This part closes the output end of a small servo motor, carries its front bearing and bolts to the machine. Stations count rearward from the mounting face.

- Machine: 40 mm square flange, pilot 30 h7 x 2.5, four 4.5 holes on a 46 circle at the diagonals, M4 cap heads behind.
- Bearing: 24 outside, stations 0.3 to 7.3, free to slide, 126 N across.
- A steel disc, 25.6 x 0.8, front face at -2.1, backs a 40 N spring washer and must be held.
- Stator stack from 12.3: 40 square, corners cut back to 12.5 from the centre lines. Its register is four arcs of 38.00 to 38.07 bore, 15 wide on the centre lines, 1.75 deep.
- M2 screws at (±17.6, ±10.4); heads, 3.5 x 1.3, below the mounting face. Pin 1.5 at (9.95, -17.45), 4 deep.
- Coil ends: within radius 17.75, forward to 7.6, potted here to shed heat.
- 20,000 a year.

At 20,000 a year, with bearing, coil and screw recesses on both sides, I die-cast it in A380, which also conducts the coils' heat. Fits, faces and holes are then machined. Pilot, mounting face and the 24.02 mm bearing seat are cut in one chucking, so the shaft runs true to the machine.

The flange is 4.7 mm thick. Behind it the neck takes the stack's section, which leaves the M4 heads their corners. The coil room is 35.6 mm across and starts at 7.5; round the bearing hub it deepens to 3.6, so the potting touches more metal. The hub keeps a 1.6 mm wall.

Four tongues, turned to 37.98 mm and 1.5 mm high, enter the register without bottoming. The screw notches are 3.2 mm deep, which sinks the heads 1.9 mm below the face. The disc drops into a 25.7 mm recess, and three lugs are staked over its edge: 13 N each.

The part in CadQuery (millimetres):

```python
"""Front bracket."""

import cadquery as cq
from math import cos, radians, sin, tan

SQUARE = 40
HALF = SQUARE / 2
FLUTE_SIDE = 12.5
FLUTE_R = 3
LOBE_R = 2
M2_CLEAR = 2.3
TIE_X, TIE_Y = 17.6, 10.4
TIE_PLACES = [(sx * TIE_X, sy * TIE_Y) for sx, sy in ((1, 1), (-1, 1), (-1, -1), (1, -1))]
DOWEL_D = 1.5
DOWEL_DEPTH = 4
DOWEL_INSET = 2.55  # from the underside and the flute: the pin's centre keeps 1.5 d from both, and from the coil room
DOWEL_PLACE = (FLUTE_SIDE - DOWEL_INSET, DOWEL_INSET - HALF)
LEAD_IN = 0.3
FLANGE_T, FLANGE_R = 4.7, 3
BOLT_CIRCLE, BOLT_HOLE = 46, 4.5
PILOT_D, PILOT_H = 30, 2.5
NOTCH_R, NOTCH_DEPTH, NOTCH_MOUTH_R = 2.5, 3.2, 1.2
RIM_MARK_W, RIM_MARK_R, RIM_MARK_DEPTH = 5, 14.2, 0.7
STAKE_W, STAKE_REACH = 3, 0.5
STACK_AT = 12.3
FLANGE_DRAFT, NECK_DRAFT, CORE_DRAFT = 2.3, 1.7, 5
STOCK = 0.4  # machining stock on the castings
COIL_ROOM_D, COIL_ROOM_DEPTH = 35.6, 4.8  # in each bracket, for the coil ends
FRONT_HUB_R, FRONT_HUB_END, FRONT_WEB = 13.6, STACK_AT - COIL_ROOM_DEPTH, 3.6
REGISTER_D = 38
REGISTER_PLAY = 0.02
TONGUE_W, TONGUE_H, RELIEF_H, RELIEF_ANGLE = 15, 1.5, 0.55, 27  # the four turned tongues, which enter the stack's register
GAP_R, GAP_W, GAP_ARC = (COIL_ROOM_D + REGISTER_D) / 4, 4, 32  # between the tongues, where no lathe tool reaches, the face is milled
DISC_D = 25.6
DISC_T = 0.8
DISC_AT = -2.1
DISC_PLAY = 0.1
FRONT_BEARING = dict(bore=9, shoulder=13.8, outside=24, width=7)  # ISO 15 size 609
SEAT_PLAY = 0.02
FRONT_SEAT_D = FRONT_BEARING["outside"] + SEAT_PLAY


def slope(length, angle):
    return length * tan(radians(angle))


def level(z):
    return cq.Workplane("XY", origin=(0, 0, z))


def rounded(*corners):
    """An outline from corners (x, y) or (x, y, radius)."""
    outline = cq.Sketch().polygon([c[:2] for c in corners + corners[:1]])
    for x, y, r in (c for c in corners if len(c) == 3):
        outline = outline.reset().vertices(cq.selectors.NearestToPointSelector((x, y, 0))).fillet(r)
    return outline.reset()


def half_section(*corners):
    """A section to revolve about Z, from corners (r, z) or (r, z, radius)."""
    return cq.Workplane("XZ").placeSketch(rounded(*corners))


def fluted():
    """The body's section, a square with a flute at each corner."""
    half, side = HALF, FLUTE_SIDE
    return rounded(
        (half, -side, LOBE_R), (half, side, LOBE_R), (side, side, FLUTE_R),
        (side, half, LOBE_R), (-side, half, LOBE_R), (-side, side, FLUTE_R),
        (-half, side, LOBE_R), (-half, -side, LOBE_R), (-side, -side, FLUTE_R),
        (-side, -half, LOBE_R), (side, -half, LOBE_R), (side, -side, FLUTE_R),
    )


def register(face, out):
    """The turned outline (r, z) of the tongues and the face behind them; out is 1 or -1, the way along Z that they point."""
    r, tip = (REGISTER_D - REGISTER_PLAY) / 2, face + out * TONGUE_H
    return [(r - LEAD_IN, tip), (r, tip - out * LEAD_IN), (r, face + out * RELIEF_H), (r - slope(RELIEF_H, RELIEF_ANGLE), face, 0.2)]


def tongue_gap():
    """The milled slot between two tongues, with its middle on +X."""
    inner, outer = GAP_R - GAP_W / 2, GAP_R + GAP_W / 2
    c, s = cos(radians(GAP_ARC / 2)), sin(radians(GAP_ARC / 2))
    return (
        level(STACK_AT)
        .moveTo(inner * c, -inner * s)
        .threePointArc((inner, 0), (inner * c, inner * s))
        .tangentArcPoint((outer * c, outer * s), relative=False)
        .threePointArc((outer, 0), (outer * c, -outer * s))
        .tangentArcPoint((inner * c, -inner * s), relative=False)
        .close()
        .extrude(TONGUE_H)
    )


def stakes(seat_r, reach, count):
    """The lugs that are staked over the edge of a seat, and the dents that their metal comes from."""
    height = PILOT_H + DISC_AT
    bars = level(-PILOT_H).polarArray(seat_r, 30, 360, count).rect(STAKE_W, STAKE_W).extrude(height)
    return [
        level(-PILOT_H).circle(outer).circle(inner).extrude(height).intersect(bars)
        for inner, outer in ((seat_r - reach, seat_r + 0.1), (seat_r + 0.4, seat_r + 0.4 + reach))
    ]


def front_casting():
    """The front bracket as it leaves the die, which parts behind the flange."""
    core_r, room_r = FRONT_SEAT_D / 2 - STOCK, COIL_ROOM_D / 2 - STOCK
    hub_end, tip = FRONT_HUB_END + STOCK, STACK_AT + TONGUE_H + STOCK
    body = (
        level(FLANGE_T)
        .sketch().rect(SQUARE, SQUARE).vertices().fillet(FLANGE_R).finalize()
        .extrude(-FLANGE_T - STOCK, taper=FLANGE_DRAFT)
    )
    body = body.union(level(FLANGE_T).placeSketch(fluted()).extrude(STACK_AT + STOCK - FLANGE_T, taper=NECK_DRAFT))
    across = REGISTER_D + 2 * STOCK
    for size in ((across, TONGUE_W), (TONGUE_W, across)):
        body = body.union(level(STACK_AT + STOCK).rect(*size).extrude(TONGUE_H, taper=CORE_DRAFT))
    # notches for the heads of the body screws
    width = 2 * (NOTCH_R + slope(NOTCH_DEPTH + STOCK, CORE_DRAFT))
    notch = (
        level(-STOCK)
        .moveTo(HALF + width, TIE_Y - width)
        .lineTo(HALF + width, TIE_Y + width)
        .lineTo(HALF, TIE_Y + width)
        .lineTo(HALF, TIE_Y + width / 2 + NOTCH_MOUTH_R)
        .tangentArcPoint((HALF - NOTCH_MOUTH_R, TIE_Y + width / 2), relative=False)
        .lineTo(TIE_X, TIE_Y + width / 2)
        .tangentArcPoint((TIE_X, TIE_Y - width / 2), relative=False)
        .lineTo(HALF - NOTCH_MOUTH_R, TIE_Y - width / 2)
        .tangentArcPoint((HALF, TIE_Y - width / 2 - NOTCH_MOUTH_R), relative=False)
        .lineTo(HALF, TIE_Y - width)
        .close()
        .extrude(NOTCH_DEPTH + STOCK, taper=CORE_DRAFT)
    )
    body = body.cut(notch.mirror("YZ", union=True).mirror("XZ", union=True))
    # pilot, with six marks in its rim
    body = body.union(
        level(-STOCK).circle(PILOT_D / 2 + STOCK + slope(PILOT_H, CORE_DRAFT)).extrude(STOCK - PILOT_H, taper=CORE_DRAFT)
    )
    body = body.cut(
        level(-PILOT_H).polarArray(RIM_MARK_R + 1, 30, 360, 6).rect(2, RIM_MARK_W).extrude(RIM_MARK_DEPTH, taper=15)
    )
    # cored bore, and the room for the coil ends round the bearing hub
    body = body.cut(
        half_section(
            (0, -PILOT_H), (core_r + 0.15, -PILOT_H), (core_r - 0.3, PILOT_H), (core_r + 0.15, hub_end),
            (FRONT_HUB_R, hub_end, STOCK), (FRONT_HUB_R + slope(hub_end - FRONT_WEB, CORE_DRAFT), FRONT_WEB, 1),
            (room_r - 0.5, FRONT_WEB, 1), (room_r + 0.15, tip), (0, tip),
        ).revolve()
    )
    return body.cut(
        level(-STOCK)
        .polarArray(BOLT_CIRCLE / 2, 45, 360, 4)
        .circle(BOLT_HOLE / 2 - LEAD_IN)
        .extrude(FLANGE_T + STOCK, taper=CORE_DRAFT)
    )


def front_machined():
    """The front bracket turned and drilled, before the disc is staked in."""
    seat_r, disc_r, room_r = FRONT_SEAT_D / 2, (DISC_D + DISC_PLAY) / 2, COIL_ROOM_D / 2
    disc_floor, tip = DISC_AT + DISC_T, STACK_AT + TONGUE_H
    body = front_casting()
    # mounting face and pilot
    body = body.cut(
        half_section(
            (PILOT_D / 2 - LEAD_IN, -PILOT_H), (PILOT_D / 2, LEAD_IN - PILOT_H), (PILOT_D / 2, 0, 0.2),
            (SQUARE, 0), (SQUARE, -PILOT_H),
        ).revolve()
    )
    # disc recess, bearing seat, room for the coil ends, tongues and rear face
    body = body.cut(
        half_section(
            (0, -PILOT_H), (disc_r, -PILOT_H), (disc_r, disc_floor), (seat_r + LEAD_IN, disc_floor),
            (seat_r, disc_floor + LEAD_IN), (seat_r, FRONT_HUB_END),
            (room_r, FRONT_HUB_END), (room_r, tip - LEAD_IN), (room_r + LEAD_IN, tip), *register(STACK_AT, 1),
            (SQUARE, STACK_AT), (SQUARE, tip + 1), (0, tip + 1),
        ).revolve()
    )
    gap = tongue_gap()
    for middle in range(45, 360, 90):
        body = body.cut(gap.rotate((0, 0, 0), (0, 0, 1), middle))
    body = body.cut(level(0).polarArray(BOLT_CIRCLE / 2, 45, 360, 4).circle(BOLT_HOLE / 2).extrude(STACK_AT))
    body = body.cut(level(0).pushPoints(TIE_PLACES).circle(M2_CLEAR / 2).extrude(STACK_AT))
    return (
        body.copyWorkplane(level(STACK_AT))
        .pushPoints([DOWEL_PLACE])
        .cskHole(DOWEL_D, DOWEL_D + 0.4, 90, DOWEL_DEPTH)
    )


lugs, dents = stakes((DISC_D + DISC_PLAY) / 2, STAKE_REACH, 3)
result = front_machined().union(lugs).cut(dents)
```
